- Base plate of the gearbox that turns a robot vacuum's brush roller.
- Datum: the roller axis at the plate's mounting face; u toward the motor, v across, w toward the gears.
- Flanged sintered bush on the roller axis: 12 outside, 6 long below a flange of 16 × 2. The flange's seat must lie at w = -4.
- The roller chamber has a 16.3 wide notch round it, open toward the floor.
- Steel gear pin, 3 mm, at u = 19.2.
- Motor at u = 39, on the chamber's side: boss 10 × 2, M2.5 holes at v = ±8, at most 3.2 deep; screws are 5 long.
- Gear cover: its rim follows circles of radius 14, 19.2 and 13.2 round the three axes.
- 2.2 mm screws at (16, 24), (29, 21) and (33, -17.5).
- Roller: 1,300 rpm, 0.15 N m peak, 14 N at its gear's teeth.
- 100,000 a year.

Two gear distances, 19.2 and 19.8 mm, depend on this plate, and a bush and a pin are pressed into it for life. Nylon with 30% glass is stiff, stands a warm motor and creeps little, so both keep their grip.

The plate is 2 mm thick and follows the cover's rim, with three lobes for the screws. On the chamber's side a boss reaches to w = -4. It gives the bush a bore 6 mm long and its flange a full seat. The boss is about 15.9 mm across, so it also centres the gearbox in the chamber's notch. Its bore is reamed to 11.96 mm after moulding, because a moulded hole alone wouldn't hold a 0.04 mm press.

Under the motor's screws the plate rises to 2.4 mm. A 5 mm screw then enters the motor by 2.6 mm, short of the 3.2 limit. The pin's hole is 2.97 mm with a small lead-in.

The part in build123d (millimetres):

```python
"""Drive plate."""

import math
from build123d import *

THICK = 3.0
THIN = 2.0
DEEP_DRAFT = 0.6
PLAY = 0.3
TIGHT = 0.08
LEAD_IN = 0.4
SNUG = 0.99  # a pin's seat in the stiffer plastics, as a share of the pin
SMALL_CLEAR = 2.5
SIDES = (1, -1)  # left, right
MOTOR_PINION = (0.5, 12, 0.3)
WHEEL_STAGES = [(MOTOR_PINION, (0.5, 48, -0.3)), ((0.5, 12, 0.3), (0.5, 50, -0.3)), ((0.8, 12, 0.3), (0.8, 42, -0.3))]
SIDE_STAGES = [(MOTOR_PINION, (0.5, 60, -0.3)), ((0.5, 11, 0.35), (0.5, 55, -0.35))]
ROLLER_STAGES = [((0.6, 12, 0.3), (0.6, 54, -0.3)), ((0.8, 21, 0), (0.8, 27, 0))]
WHEEL_STEPS, SIDE_STEPS, ROLLER_STEPS = ([a[0] * (a[1] + b[1]) / 2 for a, b in stages] for stages in (WHEEL_STAGES, SIDE_STAGES, ROLLER_STAGES))
ROLLER_MOTOR = (27.7, 37.8, 10, 2, 2.3, 12, 8, 2.5)
MOTOR_SEAT = {2: THIN, 2.5: THIN + 0.4}
DRIVE_W = 14.4
DRIVE_PIN = ROLLER_STEPS[1]
DRIVE_L = sum(ROLLER_STEPS)
DRIVE_BOSS = 16
FLANGED_OD = 12  # outside diameter
FLANGED_L = 8  # length in all, flange included
FLANGED_T = 2  # flange thickness
DRIVE_BOSS_Z = THIN - FLANGED_L + FLANGED_T  # the bush's flange stops here
DRIVE_SCREWS = [(16, 24), (29, 21), (33, -17.5)]


def lean(height, draft=DEEP_DRAFT):
    """How far a drafted wall leans over a height."""
    return height * math.tan(math.radians(draft))


def belted(*discs):
    """The outline of a belt round the circles (x, y, r), taken anticlockwise."""
    pairs = list(zip(discs, discs[1:] + discs[:1]))
    ways = [math.atan2(b[1] - a[1], b[0] - a[0]) - math.acos((a[2] - b[2]) / math.dist(a[:2], b[:2])) for a, b in pairs]
    on = lambda c, t: (c[0] + c[2] * math.cos(t), c[1] + c[2] * math.sin(t))
    edges = []
    for k, (a, b) in enumerate(pairs):
        sweep = (ways[k] - ways[k - 1]) % math.tau
        edges += [Edge.make_three_point_arc(on(a, ways[k - 1]), on(a, ways[k] - sweep / 2), on(a, ways[k])), Edge.make_line(on(a, ways[k]), on(b, ways[k]))]
    return Face(Wire(edges))


def prism(face, z0, z1):
    return Solid.extrude(face.moved(Pos(0, 0, z0)), (0, 0, z1 - z0))


def rod(at, d, z0, z1):
    return Solid.make_cylinder(d / 2, abs(z1 - z0), Plane((at[0], at[1], min(z0, z1))))


def post(at, d, z0, z1, draft=DEEP_DRAFT):
    """A drafted boss or core pin from z0, which is d across at its tip z1."""
    return Solid.make_cone(d / 2 + lean(abs(z1 - z0), draft), d / 2, abs(z1 - z0), Plane((at[0], at[1], z0), x_dir=(1, 0, 0), z_dir=(0, 0, z1 - z0)))


def lead_in(at, d, mouth, bottom):
    """The chamfer at the mouth of a hole."""
    return post(at, d - 0.2, mouth, mouth + math.copysign(LEAD_IN + 0.1, bottom - mouth), 45)


def join(*solids):
    add(list(solids))


def cut(*solids):
    add(list(solids), mode=Mode.SUBTRACT)


ORIGIN = (0, 0)


def motor_holes(motor, at, z0, z1):
    return [rod(at, motor[2] + 0.1, z0, z1), *(rod((at[0], at[1] + s * motor[6]), motor[7] + PLAY, z0, z1) for s in SIDES)]


def motor_seats(motor, at):
    """Raised seats that keep the screws short of the motor's windings."""
    return [rod((at[0], at[1] + s * motor[6]), 5, THIN, MOTOR_SEAT[motor[7]]) for s in SIDES]


def drive_outline(inset=0):
    return belted((0, 0, 14 - inset), (DRIVE_PIN, 0, 19.2 - inset)), belted((DRIVE_PIN, 0, 19.2 - inset), (DRIVE_L, 0, 13.2 - inset))


def drive_lobes():
    return [belted((*at, 2.9), ((at[0] + DRIVE_PIN) / 2, at[1] / 2, 6)) for at in DRIVE_SCREWS]


with BuildPart() as plate:
    join(*(prism(face, 0, THIN) for face in (*drive_outline(), *drive_lobes())), post(ORIGIN, DRIVE_BOSS - 0.15, 0, DRIVE_BOSS_Z), rod((DRIVE_PIN, 0), 6, THIN, THIN + 0.2),
         *motor_seats(ROLLER_MOTOR, (DRIVE_L, 0)))
    cut(rod(ORIGIN, FLANGED_OD - TIGHT / 2, DRIVE_BOSS_Z, THIN), rod((DRIVE_PIN, 0), 3 * SNUG, 0, DRIVE_W), *motor_holes(ROLLER_MOTOR, (DRIVE_L, 0), 0, THICK),
        *(rod(at, SMALL_CLEAR, 0, THIN) for at in DRIVE_SCREWS), lead_in((DRIVE_PIN, 0), 2.8, THIN + 0.2, 0), lead_in(ORIGIN, FLANGED_OD - 0.1, DRIVE_BOSS_Z, THIN))

result = plate.part
```
